A drag chain 38 mm wide lies along the top of a robot's beam but overhangs its rear, and something must carry the overhang. Measured from mid-beam on the top rear edge (x right, y backward, z up), the chain's centre runs at y = 9 with its underside at z = 0, its end bracket has two M3 countersunk holes at x = −158 and −168, and its straight run reaches x = 235. The beam's rear wall is 3 mm thick; cables rise left of x = −200, and a motor sticks out of the wall between x = 233 and 291, from z = −28 down. Chain and cables weigh under 10 N. The yearly need is 200.

The overhang is 28 mm and the load small, so a stock aluminium angle of 30 x 20 x 2 mm will do, sawn to length and drilled in a jig. A die or a bent part would add cost for the same shape.

The 30 mm leaf lies flush with the beam's top and reaches 2 mm past the chain. If all 10 N stood at the chain's rear edge on one 30 mm length, the leaf would see 10 × 26 / (30 × 2² / 6) = 13 MPa. The 20 mm leg ends 8 mm above the motor.

It runs from x = −185, clear of the rising cables, to x = 285, past the chain's longest straight run. Three M3 screws at 165 mm pitch hold the leg to the beam, 14.5 mm below the top. Two 3.4 mm holes take the chain's end bracket, with room for nuts beneath.

The part in FreeCAD (millimetres):

```python
"""Chain shelf."""

import math
import FreeCAD as App
import Part
from FreeCAD import Vector

CLEAR = {3: 3.4, 4: 4.5, 5: 5.5, 6: 6.6, 8: 9}
UP = Vector(0, 0, 1)
RIGHT = Vector(1, 0, 0)
FRONT = Vector(0, -1, 0)
COLUMN_D = 80
COLUMN_Y = 467
BEAM_H = 90
BEAM_Z = 426
SHELF, SHELF_X, SHELF_SCREW_X, SHELF_SCREW_Z = (30, 20, 2), (-185, 285), (-120, 45, 210), 14.5
X_NOW = -13
Z_FOOT = 358
Z_L = 204
LINK = 30
LINK_H = 18
CHAIN_Y = 516
CHAIN_STRAIGHT = 9
CHAIN_HEADINGS = (15, 45, 75, 103, 133, 164, 188, 193, 194)
CHAIN_END_X, CHAIN_END_HOLES = 26, [(16, 0), (26, 0)]


def drilled(shape, points, way, d, depth):
    return shape.cut([Part.makeCylinder(d / 2, depth, p, -way) for p in points])


def chain_pivots():
    """(x, z, heading) of each link from the fixed end on, and last the pivot of the carriage's end piece."""
    low, high = BEAM_Z + (BEAM_H + LINK_H) / 2, Z_FOOT + Z_L + LINK_H / 2
    rise = sum(LINK * math.sin(math.radians(a)) for a in CHAIN_HEADINGS)
    headings = [0] * CHAIN_STRAIGHT + [*CHAIN_HEADINGS, 180 + math.degrees(math.asin((low + rise - high) / LINK))]
    x, z, pivots = X_NOW + CHAIN_END_X - sum(LINK * math.cos(math.radians(a)) for a in headings), low, []
    for a in headings:
        pivots.append((x, z, a))
        x, z = x + LINK * math.cos(math.radians(a)), z + LINK * math.sin(math.radians(a))
    return [*pivots, (x, z, 180)]


def chain_anchor_screws():
    return [(chain_pivots()[0][0] - x, CHAIN_Y - COLUMN_Y - COLUMN_D / 2 + y) for x, y in CHAIN_END_HOLES]


def shelf_section():
    width, height, wall = SHELF
    outline = [(0, 0), (width, 0), (width, -wall), (wall, -wall), (wall, -height), (0, -height), (0, 0)]
    return Part.Face(Part.makePolygon([Vector(SHELF_X[0], y, z) for y, z in outline]))


wall = SHELF[2]
part = shelf_section().extrude(RIGHT * (SHELF_X[1] - SHELF_X[0]))
part = drilled(part, [Vector(x, 0, -SHELF_SCREW_Z) for x in SHELF_SCREW_X], FRONT, CLEAR[3], wall)
part = drilled(part, [Vector(x, y, 0) for x, y in chain_anchor_screws()], UP, CLEAR[3], wall)

result = part
Part.show(result)
```
